In a drone's three-axis gimbal, this link joins the roll servo behind the camera to the tilt servo at its left. Take the point where the two axes cross as datum, with left as seen from in front of the lens: the roll servo's turning face is 67 mm behind it and looks forward, the tilt servo's fixed face is 43 mm to the left and looks left. Both are 36 mm across with three M2.5 threads on a 26 mm circle and a 9 mm bore, through which five fine wires must pass from one servo to the other. Their socket stands out 6 mm from the tilt servo's fixed face, opposite one of the threads; it is 8 mm wide and lies 11 to 15 mm behind the tilt axis. The camera swings between them, and its back sweeps a radius of 55.5 mm about the tilt axis. Camera and tilt servo weigh about 0.4 kg, and a hard landing multiplies that by 4.3. Fifty are built each year.

Between the servo's face at 67 mm and the camera's sweep at 55.5 mm there are 11.5 mm, screw heads included. That sets the thickness: 10 mm, with the heads sunk 6 mm deep so that 4 mm of nylon remain under each.

The link is an elbow 22 mm wide with a round pad, 37 mm across, for each servo. Its outer corner is rounded at 24 mm. A duct 13 x 7 mm runs through it from bore to bore and hides the wires. Such a bent duct cannot be milled or simply moulded, so I print the link in PA12 powder and paint it.

Landing loads it with 0.4 kg x 4.3 g = 17 N, on a lever of 67 mm: 1.1 N m. The hollow section stands on edge with 690 mm³, so bending stresses it by about 2 MPa. Round the corner the same load twists the link: its wall, 1.5 mm at the thinnest and enclosing 149 mm², bears 1.1 N m / (2 x 149 mm² x 1.5 mm) = 2.5 MPa of shear. Together that is about 5 MPa, where printed PA12 bears some 45 MPa, and stiffness is what the width buys.

The part in OpenSCAD (millimetres):

```openscad
// Roll arm. The origin is the middle of the roll servo's turning face, 67 mm behind the point where the axes cross; Z points back, Y left and X down.

$fn = 96;
eps = 0.01;

CLEAR = 2.9;  // M2.5
SERVO_D = 36;
SERVO_BORE = 9;
SERVO_PCD = 26;
SERVO_HEADER = [11, 15];
LINK_T = 10;
LINK_W = 22;
LINK_GRIP = 4;
LINK_BEND = 24;  // outer radius of the elbow
ROLL_ARM = [43, 67];

function polar(radius, angle) = [radius * cos(angle), radius * sin(angle)];
function ring_of(radius, count, start = 0) =
    [for (k = [0 : count - 1]) polar(radius, start + 360 * k / count)];

SERVO_SCREWS = ring_of(SERVO_PCD / 2, 3, 30);

module posts(d, z0, z1, places = [[0, 0]]) {
    for (p = places)
        translate([p[0], p[1], min(z0, z1)])
            cylinder(d = d, h = abs(z1 - z0));
}

// The cross-section of the elbow, at its distance from the middle of the bend.
module section(inset, width, chamfer) {
    t = LINK_T - 2 * inset;
    translate([LINK_BEND - LINK_T / 2, 0])
        hull() {
            square([t - 2 * chamfer, width], center = true);
            square([t, width - 2 * chamfer], center = true);
        }
}

module elbow(reach, drop, inset, past, width, chamfer = 0) {
    along = reach + LINK_T - LINK_BEND;
    down = drop - LINK_BEND;
    translate([0, along, -LINK_BEND])
        rotate([90, 0, 90]) {
            rotate_extrude(angle = 90)
                section(inset, width, chamfer);
            rotate([90, 0, 0])
                linear_extrude(down + past)
                    section(inset, width, chamfer);
            rotate([0, 0, 90])
                translate([0, along + past, 0])
                    rotate([90, 0, 0])
                        linear_extrude(along + past)
                            section(inset, width, chamfer);
        }
}

module pad() {
    r = (SERVO_D + 1) / 2;
    fillet = 1.5;
    rotate_extrude()
        polygon(concat(
            [[0, -LINK_T], [0, 0], [r, 0]],
            [for (k = [0 : 24])
                [r - fillet, fillet - LINK_T] + polar(fillet, -90 * k / 24)]
        ));
}

module pad_holes() {
    posts(CLEAR, -LINK_T - eps, eps, SERVO_SCREWS);
    posts(5.2, -LINK_T - eps, -LINK_GRIP, SERVO_SCREWS);
    posts(SERVO_BORE + 1, -3, eps);
    translate([-(SERVO_BORE + 1) / 2, 0, -3])
        cube([SERVO_BORE + 1, SERVO_HEADER[1] + 2, 3 + eps]);
}

module seats(reach, drop) {
    children();
    translate([0, reach, -drop])
        rotate([90, 0, 0])
            children();
}

// A hollow elbow from a rotor on z = 0 to the next stator on y = reach, drop lower.
module gimbal_link(reach, drop) {
    difference() {
        union() {
            elbow(reach, drop, 0, 0, LINK_W, 1);
            seats(reach, drop) pad();
        }
        seats(reach, drop) pad_holes();
        elbow(reach, drop, 1.5, 6, 13);
    }
}

gimbal_link(ROLL_ARM[0], ROLL_ARM[1]);
```
